Each door hinge of a sheet-steel enclosure is held by two M5 screws put in from inside the box. They pass through the frame's floor, which is only 1.2 mm thick. Something must spread their pull over that floor.

Measured from the side wall's outer face, the floor is flat from 2.4 to 18.6 mm. The screw holes are 7 mm, 52 mm apart and 9 mm from that face, and the screws can stand up to 1 mm off centre for aligning the door. Under each head is a 10 mm sealing washer. A 1 mm rubber pad of the same outline as your piece lies between it and the floor. The hinge's foot on the other side is 76 mm long.

When the door is pushed against its stop, each screw pulls with up to 700 N. Three hinges a box, 60,000 pieces a year, inside a dry box.

Washers alone would not do. On a 7 mm hole a 10 mm washer bears on a 1.5 mm ring, and with the screw 1 mm off centre only 0.5 mm is left on one side. One plate under both screws bridges the holes wherever the screws stand.

It is 15 mm wide, from 3 to 18 mm off the side wall's outer face, so it covers nearly the whole flat floor between the bends. It is 90 mm long, 7 mm past the hinge's foot at each end. The 5.3 mm holes fit the screws closely and sit 1.5 mm off the middle, because the screws do.

If 700 N bends a 15 mm long strip across the full 15 mm width, the section left beside the hole sees about 260 MPa at 2.5 mm thickness. S355 stands that. The plate is pierced and blanked with 3 mm corners, tumbled and zinc plated.

The part in OpenSCAD (millimetres):

```openscad
// Hinge plate. Clamps the frame's floor, nearly from bend to bend.
// Drawn about its own middle: z = 0 lies on the rubber pad, and +x points to the side wall.
// SEAT_X and BACKING_X count from the middle of the box, 300 mm from that wall's outer face.

$fn = 96;

SEAT_X = 291;
SEAT_PITCH = 52;
// plate behind the frame's floor
BACKING = [15, 90, 3];  // width, length, corner radius
BACKING_T = 2.5;
BACKING_X = 289.5;
BACKING_HOLE = 5.3;

eps = 0.01;

module rounded_rectangle(w, h, r) {
    offset(r = r)
        square([w - 2 * r, h - 2 * r], center = true);
}

module backing_holes() {
    for (s = [-1, 1])
        translate([SEAT_X - BACKING_X, s * SEAT_PITCH / 2, -eps])
            cylinder(d = BACKING_HOLE, h = BACKING_T + 2 * eps);
}

module backing() {
    difference() {
        linear_extrude(height = BACKING_T)
            rounded_rectangle(BACKING[0], BACKING[1], BACKING[2]);
        backing_holes();
    }
}

backing();
```
